Each ear of our toy robot glows with a broken ring of light. This part turns four separate lamps into two even arcs.

Datum: the ear's axis, with depth measured inward from its outer face. The face is 1.5 mm thick and has two arc windows between radii 15.4 and 19.6 mm, parted by bridges 3.8 mm wide on the x axis. The light should come out flush with the face. Two 2.4 mm studs of the ear stand behind the face at x = ±13; they can be formed over by heat. A rib inside the ear leaves a radius of 20.6 mm free. The lamp board lies 13.5 mm deep, with two lamps behind each arc.

No load but a child's fingertip. Quantity 200,000 a year.

Milky polystyrene spreads light well and moulds cleanly, and one piece for both arcs saves handling. So I make a flat ring with two raised arcs on it.

The ring runs from radius 9.5 to 20.1 mm and is 1.2 mm thick. It lies against the inside of the ear's face and overlaps the windows all round, so no lamp shows past an edge. The arcs rise 1.5 mm, the thickness of the face, and end flush with it. They are 0.15 mm smaller than the windows on every side.

The inner part of the ring reaches in to the studs at x = ±13. Its 2.6 mm holes are countersunk at the back, and the studs are staked into them flush. That holds the lens against a push from outside with no screws. The lamp board stays about 11 mm behind the ring, which gives the light room to spread before it reaches the arcs.

CAD program (CadQuery, mm):

```python
"""Ring lens. A milky ring that spreads the lamps' light; its arcs stand in the ear's windows.

Z runs outward along the ear's axis; the ear's outer face lies at z = EAR_T, so depth in the ear is EAR_T - z.
"""

import cadquery as cq

WALL = 1.5
RIB = 1.2
PEG_D = 2.4
STAKE_D, STAKE_H = 4, 0.7  # the flush head of a heat-staked stud
EAR_T = 6.4
LENS_STUDS = (-13, 13)
RING_R, RING_W, RING_GAP = 19.6, 4.2, 3.8


def turned(profile):
    """A profile of (radius, height), anticlockwise, revolved about Z."""
    return cq.Workplane("XZ").polyline(profile).close().revolve(360, (0, 0), (0, 1))


def stud_hole(top, face):
    r, flare = PEG_D / 2 + 0.1, (STAKE_D - PEG_D) / 2 / STAKE_H
    return turned([(0, face - 0.3), (STAKE_D / 2 + 0.3 * flare, face - 0.3), (r, face + STAKE_H - 0.1 / flare), (r, top), (0, top)])


def light_arcs(grow, root, tip):
    """The ring's two arcs; the bridges between them lie on the x axis."""
    plane = cq.Workplane("XY", origin=(0, 0, root))
    ring = plane.circle(RING_R + grow).circle(RING_R - RING_W - grow).extrude(tip - root)
    bridges = plane.rect(3 * RING_R, RING_GAP - 2 * grow).extrude(tip - root)
    return ring.cut(bridges)


LENS_FACE = EAR_T - WALL

lens = turned([(9.5, LENS_FACE - RIB), (RING_R + 0.5, LENS_FACE - RIB), (RING_R + 0.45, LENS_FACE), (9.55, LENS_FACE)])
lens = lens.union(light_arcs(-0.15, LENS_FACE, EAR_T))
for x in LENS_STUDS:
    lens = lens.cut(stud_hole(LENS_FACE, LENS_FACE - RIB).translate((x, 0, 0)))

result = lens
```
